Around the rear jet outlet of a pool cleaner we need a surround that finishes the opening and holds a nozzle and its flap in place.

Datum: a point on the jet's axis, 205 behind the cleaner's middle, 187 above the floor. The axis w points out, 42° upward; x is across, v up.
- Nozzle: its end face lies at w −12.8, radius 36.7. Its ears, 3 thick, have their outer faces at w −27 and holes at x ±45.5 for 3.5 × 13 screws from inside. Pads on the ears, at x ±55, bear on the inside of the tail's skin.
- Flap: radius 33.8, hinged at v 24, w −14.2 on 2.6 mm pins, 57 long, in grooves open outward. It swings out 85°.
- Tail skin: passes 213 behind/161 high, 190/183 and 163/201 in the middle; 156, 173 and 187 high at x ±60. It is 3 thick.
- Opening in the skin, cut straight down: an ellipse about 78 across and 65 fore and aft, its middle 191.5 behind, and across it a slot 100 × 15, its middle 190.7 behind.

A carrying handle passes above, so keep the mouth at or below w −10. Sun and chlorinated water; 15 N of jet passes through. Yearly number: 20,000.

The piece is seen, stands in the sun and carries little, so I mould it in ASA. Its underside follows the tail's skin, and the mould parts along that edge.

The mouth lies at w −10, the highest the handle allows. From an 81 mm rim the flare widens to about 112 × 93 where it runs out on the skin. It is wider across than upward, which keeps it low under the handle.

Inside, the mouth narrows from radius 37 to 35.6 at w −12.8, where it lands on the nozzle. The shut flap still has 1.8 mm round it. Swung out 85°, its edges beside the hinge clear the mouth by only 0.2 mm. The pins' ends reach about 2 mm under this ring, so it locks them in their grooves.

Two bosses go down to the nozzle's ears and take 10 mm of screw each. Two screws thus hold bezel, flap and nozzle, and none shows outside.

The model, in CadQuery:

```python
"""Rear bezel."""

import math
import cadquery as cq

THIN = 2.4
SLIGHT = 0.6
BOSS = 7
PILOT = 2.8
NOSE = 241
SEAM = 94
CROWN_STEP = 30
CROWN_Y = (238, 229, 213, 190, 163, 120, 60, 0)
CROWN_Z = (  # one row for each step outward from the middle
    (117, 138, 161, 183, 201, 218, 231, 235),
    (117, 138, 160, 180, 197, 214, 228, 233),
    (116, 137, 156, 173, 187, 204, 221, 226),
    (116, 135, 153, 168, 179, 193, 210, 216),
    (116, 134, 152, 166, 174, 183, 198, 204),
    (116, 134, 152, 165, 172, 178, 189, 193),
    (116, 134, 152, 165, 172, 176, 182, 184),
)
MOUTH_Y, MOUTH_Z, JET_ANGLE = 205, 187, 42
MOUTH_R = 40.5
DUCT_R = 37
REAR_BEZEL = ((10, MOUTH_R, MOUTH_R), (13.5, 49, 44.8), (19.5, 55.5, 47.2), (30, 59.5, 48.6), (45, 61, 50))  # flatter, under the handle
NOZZLE_SINK = 2.8
FLAP_HINGE = 24
FLAP_R = 33.8
BEZEL_SCREWS = [(x, 0) for x in (-45.5, 45.5)]
BEZEL_SCREW_SINK = 27
FAR = 400
JET = cq.Plane(
    (0, -MOUTH_Y, MOUTH_Z),
    (1, 0, 0),
    (0, -math.cos(math.radians(JET_ANGLE)), math.sin(math.radians(JET_ANGLE))),
)


def lean(height, angle):
    return height * math.tan(math.radians(angle))


def pegs(places, d, start, end, draft):
    """Round bosses or holes along z, d across at start, narrowing by draft."""
    length = end - start
    peg = cq.Solid.makeCone(d / 2, d / 2 - lean(length, draft), length)
    return (
        cq.Workplane("XY", origin=(0, 0, start))
        .pushPoints(places)
        .eachpoint(lambda loc: peg.moved(loc), True)
    )


def crown():
    """The arched top from nose to tail, lofted across."""
    rows = [*CROWN_Z[:0:-1], *CROWN_Z]
    arches = []
    for row in rows:
        half = [(NOSE + 0.2, SEAM - 16), (NOSE, SEAM), *zip(CROWN_Y, row)]
        arches.append([(-y, z) for y, z in half] + half[-2::-1])
    steps = [0.0]
    for a, b in zip(arches[2], arches[2][1:]):
        steps.append(steps[-1] + math.dist(a, b))
    sections = []
    for i, arch in enumerate(arches):
        x = (i - len(CROWN_Z) + 1) * CROWN_STEP
        points = [cq.Vector(x, y, z) for y, z in arch]
        sections.append(
            cq.Wire.assembleEdges(
                [
                    cq.Edge.makeSpline(points, parameters=steps),
                    cq.Edge.makeLine(points[-1], points[0]),
                ]
            )
        )
    return cq.Solid.makeLoft(sections)


def bezel_cone(rows, inset):
    """A bezel's flare, in the jet's frame."""
    sections = [
        cq.Wire.makeEllipse(
            wide - inset + 0.01,
            high - inset,
            cq.Vector(0, 0, -depth),
            cq.Vector(0, 0, 1),
            cq.Vector(1, 0, 0),
        )
        for depth, wide, high in rows
    ]
    return cq.Workplane(obj=cq.Solid.makeLoft(sections))


def bezel(rows):
    top = -rows[0][0]
    seat = top - NOZZLE_SINK
    room = (
        bezel_cone(rows, 1.3 * THIN)
        .cut(cq.Workplane("XY", origin=(0, 0, seat)).circle(2 * MOUTH_R).extrude(NOZZLE_SINK))
        .cut(pegs(BEZEL_SCREWS, BOSS, -BEZEL_SCREW_SINK, top, -SLIGHT))
    )
    mouth = (
        cq.Workplane("XZ")
        .polyline([(0, top), (DUCT_R, top), (FLAP_R + 1.8, seat), (0, seat)])
        .close()
        .revolve(360, (0, 0, 0), (0, 1, 0))
        .cut(
            cq.Workplane("XY", origin=(0, FLAP_HINGE + 2.2, seat))
            .box(FAR, FAR, top - 1.2 - seat, centered=(True, False, False))
        )
    )
    return (
        bezel_cone(rows, 0)
        .faces(">Z")
        .edges()
        .fillet(2)
        .cut(room)
        .cut(cq.Workplane(obj=crown().moved(cq.Location(JET).inverse)))
        .union(pegs(BEZEL_SCREWS, BOSS - 0.2, -BEZEL_SCREW_SINK, -14.5, -SLIGHT))
        .cut(pegs(BEZEL_SCREWS, PILOT, -BEZEL_SCREW_SINK, top / 3 - 12, SLIGHT))
        .cut(mouth)
    )


result = bezel(REAR_BEZEL)
```
